Design the part that carries the pitch joint of a small robot's wrist. Datum: the flat front end of the forearm, on its axis.

The forearm offers an M3 thread on the axis and two dogs, 2.5 mm wide and 1.6 mm high, lying between 2 and 3.5 mm radius. The pitch axis crosses 52 mm ahead, square to the line through the two dogs.

A micro servo drives it from one side, with its lugs seated 18 mm off the forearm's axis and its shaft inward. The body is 22.8 × 12.2 mm, centred 5.4 mm from the shaft toward the forearm. Lug screws are 28 mm apart and go in from inside, with 4.2 mm heads. On the other side, also 18 mm out, sits the flange of an idle bearing, 8 mm outside, which must come out with its screw.

A cradle swings between them in a 21 mm radius. Peak torques are 0.27 N m in pitch and 1.47 N m in roll. 1,000 a year.

Support on both sides of a swinging cradle calls for a U. I cut it from 2 mm 5052-H32 by laser and form it over a mandrel, which sets the gap between the arms. The idle bearing's seat is reamed after bending, so that it lines up with the servo.

The arms are 36 mm apart outside and 20 mm wide. The servo's window, 12.6 × 23.2 mm, leaves 3.7 mm of metal on each side.

The lug screws can only be driven from inside, so the idle arm has two 4.5 mm holes opposite them. Screw heads and a straight driver pass through.

The bearing seat is 0.02 mm over size, a slip fit, so the bearing goes in and comes out on its pivot screw.

In the web, a slot 2.65 mm wide takes the forearm's dogs and a 3.2 mm hole takes the clamping screw. The arms and web also have some small holes and slots.

CAD program (CadQuery, mm):

```python
"""Wrist fork."""

import math

import cadquery as cq

SHEET = 2
BEND = 2 * SHEET  # outside radius
M3 = 3
M2_CLEAR = 2.4
M3_CLOSE = 3.2
MICRO_MID = 5.4
MICRO_PITCH = 28
MICRO_LUGS = [MICRO_MID - MICRO_PITCH / 2, MICRO_MID + MICRO_PITCH / 2]
MICRO_WINDOW_L, MICRO_WINDOW_W = 23.2, 12.6
F693 = (3, 8, 4, 4.8, 9.5, 0.9)
SLIP = 0.02
LEAD_IN = 0.3
TUBE_D = 20
FRONT_NOSE_D = 7
DOG_W = 2.5
FORK_HALF, FORK_WEB, FORK_W, FORK_REACH, FORK_TIP, DRIVER_HOLE = 18, 17, 20, 52, 12.5, 4.5


def outline(corners):
    """A polygon of sheet; a corner with a third number is rounded by it."""
    plate = cq.Workplane("XY").polyline([c[:2] for c in corners]).close().extrude(SHEET)
    for x, y, radius in (c for c in corners if len(c) == 3):
        plate = plate.edges(cq.selectors.NearestToPointSelector((x, y, SHEET / 2))).fillet(radius)
    return plate


def bend(length, thickness=SHEET):
    """The square bend between the web and the upper arm."""
    c = math.sqrt(0.5)
    outer = 2 * thickness
    return (
        cq.Workplane("YZ", origin=(0, -BEND, FORK_HALF - BEND))
        .moveTo(outer, 0)
        .threePointArc((outer * c, outer * c), (0, outer))
        .lineTo(0, thickness)
        .threePointArc((thickness * c, thickness * c), (thickness, 0))
        .close()
        .extrude(length / 2, both=True)
    )


def fork_web():
    dogs = (
        cq.Workplane("XZ")
        .rect(FRONT_NOSE_D + 0.6, DOG_W + 0.15)
        .extrude(SHEET)
        .edges("|Y")
        .fillet(0.3)
    )
    return (
        cq.Workplane("XZ")
        .rect(FORK_WEB, 2 * (FORK_HALF - BEND))
        .extrude(SHEET)
        .moveTo(0, 0)
        .circle(TUBE_D / 2 + 0.3)
        .extrude(SHEET)
        .moveTo(0, 0)
        .circle(M3_CLOSE / 2)
        .cutBlind(SHEET)
        .moveTo(0, 7)
        .slot2D(7, 3.3, 90)
        .cutBlind(SHEET)
        .cut(dogs)  # takes the forearm's dogs
    )


def fork_arm(servo):
    half, web, tip = FORK_W / 2, FORK_WEB / 2, -FORK_REACH - FORK_TIP
    arm = (
        outline([(web, -BEND), (-web, -BEND), (-half, -10, 12), (-half, -19, 1), (1.5 - half, -20.5, 1), (1.5 - half, -32.5, 1), (-half, -34, 1),
                 (-half, tip, 9), (half, tip, 9), (half, -10, 12)])
        .pushPoints([(5.3, -20 + dy) for dy in (-6.6, 0, 6.6)])
        .circle(M3 / 2)
        .cutBlind(SHEET)
        .moveTo(-4, -20)
        .slot2D(10.5, 3, 90)
        .cutBlind(SHEET)
    )
    if servo:
        window = (
            cq.Workplane("XY")
            .moveTo(0, MICRO_MID - FORK_REACH)
            .rect(MICRO_WINDOW_W, MICRO_WINDOW_L)
            .extrude(SHEET)
            .edges("|Z")
            .fillet(0.5)
        )
        arm = arm.cut(window)
    # the idle arm lets the screws through on a straight driver
    return (
        arm.pushPoints([(0, y - FORK_REACH) for y in MICRO_LUGS])
        .circle((M2_CLEAR if servo else DRIVER_HOLE) / 2)
        .cutBlind(SHEET)
    )


# a slip fit: the bearing goes in, and comes out, on its screw
bearing_d = F693[1] + SLIP
idle_arm = (
    fork_arm(False)
    .translate((0, 0, -FORK_HALF))
    .faces("<Z")
    .workplane(origin=(0, -FORK_REACH, -FORK_HALF))
    .cskHole(bearing_d, bearing_d + 2 * LEAD_IN, 90)
)
servo_arm = fork_arm(True).translate((0, 0, FORK_HALF - SHEET))
upper_bend = bend(FORK_WEB)

result = (
    fork_web()
    .union(upper_bend)
    .union(upper_bend.mirror("XY"))
    .union(idle_arm)
    .union(servo_arm)
)
```
